- Holds the end link of a trailer safety chain flat against a drawbar, under the head of an M12 8.8 bolt tightened to 80 Nm (about 39 kN).
- Link: 8 mm round wire, hardened to 38 HRC. Its end is a half circle of 8.5 mm inside radius, and the bolt stands at the centre of that half circle. The inside width varies by about 0.3 mm.
- Heights from the drawbar's face: wire from 0 to 8 mm. The wire may be 0.2 mm thin.
- The link must be clamped, kept centred on the bolt and unable to pull over the bolt's head.
- Sideways pull from the chain: up to 15.7 kN.
- It must stay in the link, without the bolt, from our works to the trailer builder.
- Wet, salty road use. 100,000 a year, as cheap as possible.

An M12 head, 18 mm across flats, would only wedge between wires 17 mm apart. So I make a stepped washer with a 31 mm flange, which reaches 3 mm past the wire's centre line. Its root is rounded to 3.9 mm and lies on the wire.

The boss is 17.1 mm across, with a 13.5 mm bore for the bolt. It is 7.8 mm long: even on thin wire it doesn't hold the flange off the link. At 15.7 kN it presses on the bolt with 15,700 / (12 × 7.8) = 168 MPa.

Cold forming suits the price, since turning would waste over half of the bar. C10C forms easily and is softer than the link, so a straight knurl rolled on the boss crushes to fit and keeps the washer in place. The rim, the top of the bore and the boss's end have 0.5 mm chamfers, and zinc keeps off rust. Straight under the bolt's head the soft steel would be too weak. The head would bear only from the bore's chamfer, 14.5 mm across, out to about 16.6 mm, so 39 kN would press with 39,000 / 51.3 = 760 MPa, where C10C bears some 500 MPa at best: it would sink and slacken the bolt. So I ask the drawbar's designer for a hardened M12 washer (300 HV, 24 mm across, 2.5 mm thick) under the head; spread to 19.5 mm, the load is then 39,000 / 133 = 293 MPa. The flange's flat top, 30 mm across, carries the whole of that washer. It adds 2.5 mm to the bolt's grip, which may call for the next stock length, 5 mm longer. The soft steel may still sink a little; that needs a test.

The part in OpenSCAD (millimetres):

```openscad
// Mounting washer. A stepped washer: the boss centres the bolt in the link, the flange clamps the link on the drawbar.
//
// z = 0 is the flange's underside, 8 mm from the drawbar's face; the boss points to -Z, towards the drawbar.

$fn = 96;

WIRE = 8;
LINK_GAP = 17;
FLANGE_D = 31;
FLANGE_T = 4; // a hardened M12 washer lies on top, under the bolt's head
BORE = 13.5; // ISO 273 medium clearance for the drawbar's M12 8.8 bolt, tightened to 80 Nm
BOSS_D = LINK_GAP + 0.1; // pressed in; a straight knurl rises 0.2 a side and crushes to the link's width
BOSS_L = WIRE - 0.2; // the flange clamps the link first; near full torque the boss lands and shares the load
SADDLE_R = WIRE / 2 - 0.1; // the flange's root lies on the wire
WASHER_EDGE = 0.5;

module washer() {
    rotate_extrude()
        polygon([
            [BORE / 2, -BOSS_L],
            [BOSS_D / 2 - WASHER_EDGE, -BOSS_L],
            [BOSS_D / 2, -BOSS_L + WASHER_EDGE],
            each [for (a = [180 : -360 / $fn : 90])
                [BOSS_D / 2 + SADDLE_R + SADDLE_R * cos(a), -SADDLE_R + SADDLE_R * sin(a)]],
            [FLANGE_D / 2 - WASHER_EDGE, 0],
            [FLANGE_D / 2, WASHER_EDGE],
            [FLANGE_D / 2, FLANGE_T - WASHER_EDGE],
            [FLANGE_D / 2 - WASHER_EDGE, FLANGE_T],
            [BORE / 2 + WASHER_EDGE, FLANGE_T],
            [BORE / 2, FLANGE_T - WASHER_EDGE],
        ]);
}

washer();
```
